Six columns carry the sliding base of an antenna mast; that makes 150 a year. The mast is moved along slots and clamped again for each new device.

Each column stands on a steel bar 30 mm wide and 8 mm thick. An M8 countersunk screw comes up through the bar and enters the column by 17 mm. The column's top face is 157 mm above the bar. Four of the columns take an M8 clamp screw there, entering 13.4 mm; the other two take a screw-in glide with a 15 mm M8 shank. The clamp screws are loosened and tightened often, and the column must not unscrew from its bar.

Someone pushing the mast gives up to 540 N of pull and 80 N of side force at the top of a column. The room is dry.

The side force decides the diameter: 80 N × 157 mm = 12.6 N m at the foot, where the M8 thread hollows the bar out. With 14 mm outside, the section modulus there is 241 mm³ and bending gives 52 MPa. The 540 N pull adds 5 MPa. That is low for steel, and 14 mm leaves 3 mm of wall round the lower thread.

I turn it from free-cutting steel, faced at both ends to 157 mm, because six columns must support one plate evenly. Both ends have the same M8 thread, 20 mm deep, so one part serves clamps and glides alike. Rims are chamfered 0.5 mm.

A clamp screw can take the column round with it: tightening drives the column down on its lower screw, but loosening unscrews it from the bar. Two flats, 12 mm across and 12 mm long, are milled at the top, where a spanner can hold it from the side. Zinc plating follows.

The model, in FreeCAD:

```python
"""Pillar. A spanner on its flats holds it while the clamp screw is turned."""

import FreeCAD as App
import Part
from FreeCAD import Vector

UP = Vector(0, 0, 1)
DOWN = Vector(0, 0, -1)

PITCH = {3: 0.5, 4: 0.7, 5: 0.8, 6: 1, 8: 1.25}
TAP_DRILL = {3: 2.5, 4: 3.3, 5: 4.2, 6: 5, 8: 6.8}
LEAD_IN = 0.5
BASE_T = 22
CASTOR_H = 98
CASTOR_SHIM_T = 2
DISC_T = 18
DISC_Z = BASE_T + CASTOR_SHIM_T + CASTOR_H
DISC_TOP = DISC_Z + DISC_T
PLATE_T = 8
SLIDE_TOP = 315
PILLAR_D, PILLAR_THREAD, BIG_WASHER_T = 14, 20, 2
PILLAR_FLATS = (12, 12)  # across and long
PILLAR_Z = DISC_TOP + PLATE_T
PILLAR_H = SLIDE_TOP - PLATE_T - BIG_WASHER_T - PILLAR_Z


def tapped(shape, d, depth, mouth, direction):
    """A blind thread, with three pitches of drilled hole under it."""
    thread = Part.makeCylinder(d / 2, depth, mouth, direction)
    drill = Part.makeCylinder(TAP_DRILL[d] / 2, depth + 3 * PITCH[d], mouth, direction)
    return shape.cut(thread).cut(drill)


def block(x, y, z0, size):
    return Part.makeBox(*size, Vector(x - size[0] / 2, y - size[1] / 2, z0))


def spacer(diameter, height, thread):
    """A round bar with an M8 thread in each end."""
    bar = Part.makeCylinder(diameter / 2, height)
    bar = bar.makeChamfer(LEAD_IN, [e for e in bar.Edges if isinstance(e.Curve, Part.Circle)])
    bar = tapped(bar, 8, thread, Vector(0, 0, height), DOWN)
    return tapped(bar, 8, thread, Vector(0, 0, 0), UP)


across, length = PILLAR_FLATS
pillar = spacer(PILLAR_D, PILLAR_H, PILLAR_THREAD)
for x in (across, -across):
    pillar = pillar.cut(block(x, 0, PILLAR_H - length, (across, PILLAR_D, length)))

result = pillar
Part.show(result)
```
